A screwed needle sets how much air enters a foam sprayer's mixer. This piece holds and guides the needle in the mixer's side and closes the port around it. The datum is the mixer's flat side; "in" is towards the mixer's middle.

- Port: G1/4, tapped 12 mm deep, 11.8 mm bore beyond.
- Needle: stainless steel, with an M6 thread and a 7.9 mm piston 6 mm long that carries an O-ring for an 8 mm bore. Shut, the piston lies from 7 to 1 mm in. It must stop after moving 3 mm outward, and must never come out.
- A nut on the needle stands 10 mm out when the needle is shut, and must not touch.
- A welded socket's rim lies 10 mm below the port's centre. A spanner must turn this piece past it.
- Pressure 8 bar; mild cleaners, wet hall.
- 1,500 a year.

Brass is the choice here because a stainless needle turns in it for years without galling, and it bears these cleaners. It is sawn from 17 mm hexagon bar and turned from both ends. Across corners that is 19.6 mm, which just swings clear of the socket's rim.

The 8 mm bore runs from the inner end to 2 mm outside the datum. There its floor stops the piston, exactly 3 mm from the shut position. Only the M6 thread goes on through the floor, so the needle can't be unscrewed outward, even under the 40 N that 8 bar puts on it. The M6 thread is seven turns long.

The hexagon is 9 mm long, 1 mm short of the nut, so the needle closes on its seat and not on the nut. A cone from 8.7 mm leads the O-ring in. The G1/4 thread is 7 mm long behind a 2 mm relief, and takes sealant.

The model, in FreeCAD:

```python
"""Needle gland."""

import math
import FreeCAD as App
import Part
from FreeCAD import Vector

G14_D = 13.16
M6_D = 6
SCREWED = 9
BREAK = 0.5  # half the chamfer on the G1/4 thread's end
RING = 11
GROOVE = 2
GLAND_FLATS, GLAND_L, GLAND_FLOOR = 17, 9, 2
GUIDE_BORE = 8
GUIDE_MOUTH = 8.7
GUIDE_LEAD = 1

lead = Part.makeCone(GUIDE_MOUTH / 2, GUIDE_BORE / 2, GUIDE_LEAD, Vector(0, 0, -SCREWED))
bore = Part.makeCylinder(
    GUIDE_BORE / 2, SCREWED - GUIDE_LEAD + GLAND_FLOOR, Vector(0, 0, GUIDE_LEAD - SCREWED)
)
guide = lead.fuse(bore)

corner_r = GLAND_FLATS / math.cos(math.radians(30)) / 2
corners = [
    Vector(corner_r * math.cos(math.radians(60 * i)), corner_r * math.sin(math.radians(60 * i)), 0)
    for i in range(6)
]
hexagon = Part.Face(Part.makePolygon(corners + corners[:1]))
head = hexagon.extrude(Vector(0, 0, GLAND_L))

groove = Part.makeCylinder(RING / 2, GROOVE, Vector(0, 0, -GROOVE))
thread = Part.makeCylinder(
    G14_D / 2, SCREWED - GROOVE - 2 * BREAK, Vector(0, 0, 2 * BREAK - SCREWED)
)
thread_end = Part.makeCone(
    G14_D / 2 - 2 * BREAK, G14_D / 2, 2 * BREAK, Vector(0, 0, -SCREWED)
)
hole = Part.makeCylinder(M6_D / 2, GLAND_L)

gland = head.multiFuse([groove, thread, thread_end])
gland = gland.cut(guide).cut(hole).removeSplitter()

result = gland
Part.show(result)
```
